800 a year of these: the side of a wide wooden drawer that slides on its own lower edge. Take heights from that edge.

The drawer's front and back are 384 mm apart, inner face to inner face. Each has six half-blind dovetail sockets, 10 mm deep, 16 mm wide at the bottom, with 14° flanks and ends rounded to the cutter. Their pitch is 26.9 mm and the lowest is centred at 15 mm. The sockets reach 14 mm inward from the drawer's outer side. A 6 mm plywood bottom, its underside at 11.7 mm, enters 5.5 mm.

The opening is 167 mm high and the drawer must never bind in it, though indoor humidity swings between 35 and 65 %. Underneath is a hard, waxed runner.

The side carries 80 N when shut and up to 140 N on the rail's edge when fully open. A jerk against the stop can pull 200 N through the joints of one side.

Pine is light, cheap and easy to dovetail, and it slides well on a waxed hardwood runner. The side is sawn, dovetailed and grooved by machine, with the grain along the slide.

It is 14 mm thick, to fill the sockets' reach. The bottom's groove, 6.6 mm high and 6 mm deep, leaves 8 mm behind it. The full thickness also gives the running edge its width.

The height is 164.5 mm. Over the seasons it can grow about 164.5 x 0.0028 x 5 = 2.3 mm, and 2.5 mm is free above. The rails swell a little too, so the drawer is fitted at about 50 % humidity.

The tails are 15.9 mm wide at the tip, 0.1 mm less than the sockets, for glue. They narrow to about 11 mm at the root, so a pull wedges them tighter. Six roots share 200 N, around 0.3 MPa.

The groove runs straight through the lowest tail at each end, where the socket covers it, so it needs no stopped cut. Both ends are alike, and one piece serves left and right.

The model, in CadQuery:

```python
"""Drawer side. Lies along y, inner face at x = 0; both ends alike."""

import math
import cadquery as cq

GROOVE_W = 6.6  # takes EN 315 plywood, which is 5.4 to 6.4 thick
PROUD = 11
FRONT_T, SIDE_T, BACK_T = 25, 14, 14
BOX_H = 164.5
BOX_END = 412
TAIL_W, TAIL_L, TAIL_ANGLE, TAIL_PITCH, TAILS, TAIL_PLAY = 16, 10, 14, 26.9, 6, 0.1  # half-blind machine dovetails
TAIL_Z = [BOX_H / 2 + TAIL_PITCH * (k - (TAILS - 1) / 2) for k in range(TAILS)]
BOTTOM_Z, BOTTOM_D = TAIL_Z[0], 6  # the bottom's groove runs out in the lowest dovetail
INSIDE = FRONT_T - PROUD  # the front's inner face at its ends, from the same datum as BOX_END
SIDE_L = BOX_END - BACK_T - INSIDE  # between the shoulders


def dovetail(width):
    """Narrow at z = 0, full width at its tip, -TAIL_L; round at the origin, and running out along +x."""
    tip = width / 2
    neck = tip - TAIL_L * math.tan(math.radians(TAIL_ANGLE))
    round_end = (
        cq.Workplane("YZ")
        .polyline([(0, 0), (neck, 0), (tip, -TAIL_L), (0, -TAIL_L)])
        .close()
        .revolve(180, (0, 0, 0), (0, 1, 0))
    )
    return (
        cq.Workplane("YZ")
        .polyline([(-neck, 0), (neck, 0), (tip, -TAIL_L), (-tip, -TAIL_L)])
        .close()
        .extrude(SIDE_T - TAIL_W / 2)
        .union(round_end)
    )


side = cq.Workplane("XY").box(SIDE_T, SIDE_L, BOX_H, centered=(False, True, False))

tail = dovetail(TAIL_W - TAIL_PLAY)
for s in (-1, 1):
    end_tail = tail.rotate((0, 0, 0), (1, 0, 0), 90 * s)
    for z in TAIL_Z:
        side = side.union(end_tail.translate((TAIL_W / 2, s * SIDE_L / 2, z)))

bottom_groove = (
    cq.Workplane("XY", origin=(0, 0, BOTTOM_Z))
    .box(BOTTOM_D, 2 * SIDE_L, GROOVE_W, centered=(False, True, True))
)
side = side.cut(bottom_groove)

result = side
```
